- Job: carries one side of a vehicle's loose ABS top cover on the steel deck, and fills the upper part of a notch in the cover's side.
- Datum: the cover's rim for heights, the deck flange's upright outer face for depth.
- The flange is 4 mm thick and ends 41 mm up. It has two M4 threads 26 up and 140 apart; their middle lies 10 mm forward of the notch's middle.
- The cover's inner wall is 12.5 mm out at the rim and leans in by 3 degrees. Its notch is 250 long and 46 high.
- A light strip's rail fills the space up to 17 mm and stays on the deck when the cover lifts off.
- Screws go in from outside, through the notch, and must not stand proud.
- Load: half the cover's weight, and people leaning on it.
- 400 a year.

The bar has one section along its whole length, so I saw it from a black ABS profile, extruded to this section through a small die, and then only drill and counterbore it. ABS also glues well to the ABS cover.

The section does the work. Its outer face leans 3 degrees with the cover's wall, for a full glue line, and its back is upright against the flange. A 4 mm ledge at 41 mm hooks over the flange's top edge, so the cover's weight rests there and not on the screws. The foot stops at 17.5 mm, half a millimetre above the light's rail, and the top is at 52, so 6 mm of cover above the notch is glued too.

At 300 mm long and set 10 mm forward with its screws, it overlaps the notch by 15 mm at one end and 35 at the other. The two holes are 4.5 mm, with 10 mm counterbores about 5 deep that hide the button heads.

The part in CadQuery (millimetres):

```python
"""Light bar."""

import math
import cadquery as cq

WALL, DRAFT = 3.5, 3  # formed ABS
COVER_Z = 190
COVER_W = 580
SEAM_GAP = 0.5
BAR_L, BAR_H, BAR_X, BAR_SEAT, BAR_SEAT_D = 300, 52, 274, 6, 10  # light bar: length, its top above the cover's rim, its back, the seats of its screws
BAR_SCREW = (70, 216)
STRIP_RAIL_H = 17  # the strips' rails stay on the deck, so no lead hangs on the cover
CHEEK_TOP = 161
POST_H = 30
DECK_T = 4
DECK_Z = CHEEK_TOP + POST_H
DECK_SIDE = 40
LEAN = math.tan(math.radians(DRAFT))
CLEAR = {3: 3.4, 4: 4.5, 5: 5.5, 6: 6.6, 8: 9, 12: 13.5}  # clearance holes

BAR_FACE = COVER_W / 2 - WALL - BAR_X


def bar_section():
    """Across the light bar: its face leans with the cover's wall, its back is upright, and a ledge rests on the deck's flange."""
    foot, ledge = STRIP_RAIL_H + SEAM_GAP, DECK_Z + DECK_SIDE - COVER_Z
    return [(0, foot), (BAR_FACE - foot * LEAN, foot), (BAR_FACE - BAR_H * LEAN, BAR_H), (-DECK_T, BAR_H), (-DECK_T, ledge), (0, ledge)]


screws = [(BAR_SCREW[1] - COVER_Z, z) for z in (-BAR_SCREW[0], BAR_SCREW[0])]
holes = cq.Workplane("YZ").pushPoints(screws).circle(CLEAR[4] / 2).extrude(20, both=True)
seats = cq.Workplane("YZ").workplane(offset=BAR_SEAT).pushPoints(screws).circle(BAR_SEAT_D / 2).extrude(10)

bar = (
    cq.Workplane("XY")
    .polyline(bar_section())
    .close()
    .extrude(BAR_L / 2, both=True)
    .cut(holes)
    .cut(seats)
)

result = bar
```
